One removable part on a survey boat's deck holds a receiver's pole above and an echo sounder below, on one axis. It is lifted out by hand with both attached.

- Seat: a flat round boss 194 mm across with a 156 mm opening. Three M5 threads at radius 89, at 90, 210 and 330 degrees.
- Pole foot on top: 64 mm across, four M5 on a 50 mm circle at 45 degrees to the axes, screwed from below. The pole is hollow and must drain.
- Three hanging rods below, M4 at radius 56, at the same angles as the seat's threads. They carry up to 18 kg.
- Someone may grab the receiver: 100 N sideways, 280 mm above this part.
- The sounder's cable comes up through it, with a plug 20 mm across.
- Outdoors, wet. 300 a year.

The grab decides the thickness. 100 N x 280 mm on three screws at radius 89 puts 28,000 / (1.5 x 89) = 210 N on the worst one. The weakest section lies between the two slots, 42 mm inward, with about 48 mm of width left. In 4 mm plate that gives 8,800 / 128 = 69 MPa, against roughly 190 MPa yield for 5052-H32.

A flat disc of 194 mm covers the boss and needs only cutting. Rods and seat screws share their angles, so the hanging load has a short, straight way out to the boss.

Two curved slots, 22 mm wide, serve as finger holds, and the plug passes through one of them. They lie clear of the three loaded directions. An 8 mm hole in the centre drains the pole. There are no threads to mask, so the disc is tumbled and anodised all over.

The part in CadQuery (millimetres):

```python
"""Crosspiece."""

import math
import cadquery as cq

CLEAR = {3: 3.4, 4: 4.5, 5: 5.5}  # clearance holes, ISO 273 medium
WELL_SCREW_R = 89
CROSSPIECE_D, CROSSPIECE_T, SLOT_R, SLOT_W, SLOT_ANGLES, SLOT_ARC = 194, 4, 62, 22, (42, 138), 30
FOOT_CIRCLE = 50
STAY_R = 56
ARM_ANGLES = (45, 135, 225, 315)


def polar(radius, angles):
    return [(radius * math.cos(math.radians(a)), radius * math.sin(math.radians(a))) for a in angles]


THREE = (90, 210, 330)
FOOT_SCREWS = polar(FOOT_CIRCLE / 2, ARM_ANGLES)

plate = cq.Workplane("XY").circle(CROSSPIECE_D / 2).extrude(CROSSPIECE_T)

for angle in SLOT_ANGLES:  # finger holds, and the way out for the transducer's cable
    span = (angle - SLOT_ARC / 2, angle, angle + SLOT_ARC / 2)
    outer = polar(SLOT_R + SLOT_W / 2, span)
    inner = polar(SLOT_R - SLOT_W / 2, span)
    # the tips of the round ends
    tip_r = math.hypot(SLOT_R, SLOT_W / 2)
    tip_angle = math.degrees(math.atan2(SLOT_W / 2, SLOT_R))
    first_tip, last_tip = polar(tip_r, (span[0] - tip_angle, span[2] + tip_angle))
    slot = (
        cq.Workplane("XY")
        .moveTo(*outer[0])
        .threePointArc(outer[1], outer[2])
        .threePointArc(last_tip, inner[2])
        .threePointArc(inner[1], inner[0])
        .threePointArc(first_tip, outer[0])
        .close()
        .extrude(CROSSPIECE_T)
    )
    plate = plate.cut(slot)

for places, d in ((polar(WELL_SCREW_R, THREE) + FOOT_SCREWS, 5), (polar(STAY_R, THREE), 4)):
    plate = plate.cut(cq.Workplane("XY").pushPoints(places).circle(CLEAR[d] / 2).extrude(CROSSPIECE_T))

plate = plate.cut(cq.Workplane("XY").circle(4).extrude(CROSSPIECE_T))  # drains the pole

result = plate
```
